Each end of our driverless forklift needs a guard that closes the gap under the deck's edge and takes knocks from boots and pallets.

Heights are from the floor, the rest from the truck's middle. The deck's underside is at 435. Its edge runs at 1,100 to each side and 1,650 to the end, with 30 mm corner chamfers. The side walls to fix to have their faces at 1,096 and start at 1,160 from the middle; each has M8 threads at 1,240 and 1,560, 380 high. At the same two places, 235 high, sits a switch with a 21 mm hexagon that must stay free. The switches are screwed into the wall, stand 34 out from it and carry a contact bar on their tips.

In the middle of the end a safety scanner looks out below 195. Its 16 mm status lamp, 27 off centre and 215 high, has to be visible. Corner roller brackets reach up to 167 with their screws. Make 40 a year. It must come off for service.

One strip wraps the whole end, so there are no joints at the corners, where knocks land. It is 4 mm S235, laser cut flat with all its holes and then bent four times by 45° to follow the deck's chamfers. The outside lies flush with the deck's edge, and the 4 mm fills the step between wall face and edge.

It runs from 197 to 435 high. The lower edge therefore stays above the scanner's view and the roller brackets, and the upper edge meets the deck. A notch in the middle, 200 wide at the bottom and 31 high, shows the status lamp.

Each side leg has two 9 mm holes for M8 screws, which hold the skirt. Two 28 mm holes clear the switches' hexagons, which are 24.2 across their corners. The switches stand through the legs, so for service the contact bars and these switches are unscrewed first, then the M8 screws, and the skirt is drawn off endways.

CAD program (FreeCAD, mm):

```python
"""Skirt."""

import math

import FreeCAD as App
import Part
from FreeCAD import Vector

HALF_W, HALF_L, DECK_W, CORNER = 1100, 1650, 490, 30
WELL = HALF_L - DECK_W
SKIRT_T = 4
SKIRT_Z = 197
FRAME_Z = 435
SKIRT_SCREWS = [(1240, 380), (1560, 380)]
BAR_Z = 235
TIP_PLUNGERS = (1240, 1560)


def outline(points):
    """A face through points (x, y) or (x, y, corner radius)."""
    corners = [Vector(p[0], p[1], 0) for p in points]
    arcs, ends = [], []
    for i, p in enumerate(points):
        corner = corners[i]
        r = p[2] if len(p) > 2 else 0
        if not r:
            arcs.append(None)
            ends.append((corner, corner))
            continue
        back = (corners[i - 1] - corner).normalize()
        ahead = (corners[(i + 1) % len(corners)] - corner).normalize()
        half = back.getAngle(ahead) / 2
        start = corner + back * (r / math.tan(half))
        end = corner + ahead * (r / math.tan(half))
        middle = corner + (back + ahead).normalize() * (r / math.sin(half) - r)
        arcs.append(Part.Arc(start, middle, end).toShape())
        ends.append((start, end))
    edges = []
    for i, arc in enumerate(arcs):
        if arc:
            edges.append(arc)
        edges.append(Part.LineSegment(ends[i][1], ends[(i + 1) % len(ends)][0]).toShape())
    return Part.Face(Part.Wire(edges))


def mirrored(half):
    """An outline that is the same left and right, from its right half."""
    return half + [(-p[0], *p[1:]) for p in reversed(half)]


def pad(points, z0, z1):
    return outline(points).translated(Vector(0, 0, z0)).extrude(Vector(0, 0, z1 - z0))


def holes(d, x0, x1, points):
    """Cylinders along X at points (y, z)."""
    return [Part.makeCylinder(d / 2, x1 - x0, Vector(x0, y, z), Vector(1, 0, 0)) for y, z in points]


def folded(line, t, r):
    """The section of a sheet, t thick, that is bent to inside radius r at each corner of its middle line."""
    ways = [(Vector(*b, 0) - Vector(*a, 0)).normalize() for a, b in zip(line, line[1:])]
    sides = {1: [], -1: []}
    for p, before, after in zip(line, ways[:1] + ways, ways + ways[-1:]):
        turn = before.cross(after).z
        out = Vector(0, 0, 1).cross(before + after) * (t / 2 / (1 + before.dot(after)))
        for side, points in sides.items():
            points.append((p[0] + side * out.x, p[1] + side * out.y, 0 if abs(turn) < 1e-6 else r if side * turn > 0 else r + t))
    return sides[1] + sides[-1][::-1]


SKIRT_NOTCH = mirrored([(100, SKIRT_Z), (38, SKIRT_Z + 31, 30)])

x, y, c = HALF_W - SKIRT_T / 2, HALF_L - SKIRT_T / 2, CORNER - 1
skirt = pad(folded([(-x, WELL + 1), (-x, y - c), (c - x, y), (x - c, y), (x, y - c), (x, WELL + 1)], SKIRT_T, SKIRT_T), SKIRT_Z, FRAME_Z)

notch = pad(SKIRT_NOTCH, -HALF_L, SKIRT_T - HALF_L).rotated(Vector(0, 0, 0), Vector(1, 0, 0), 90)
screws = holes(9, -HALF_W, HALF_W, SKIRT_SCREWS)
plungers = holes(28, -HALF_W, HALF_W, [(y, BAR_Z) for y in TIP_PLUNGERS])

result = skirt.cut([notch] + screws + plungers)
Part.show(result)
```
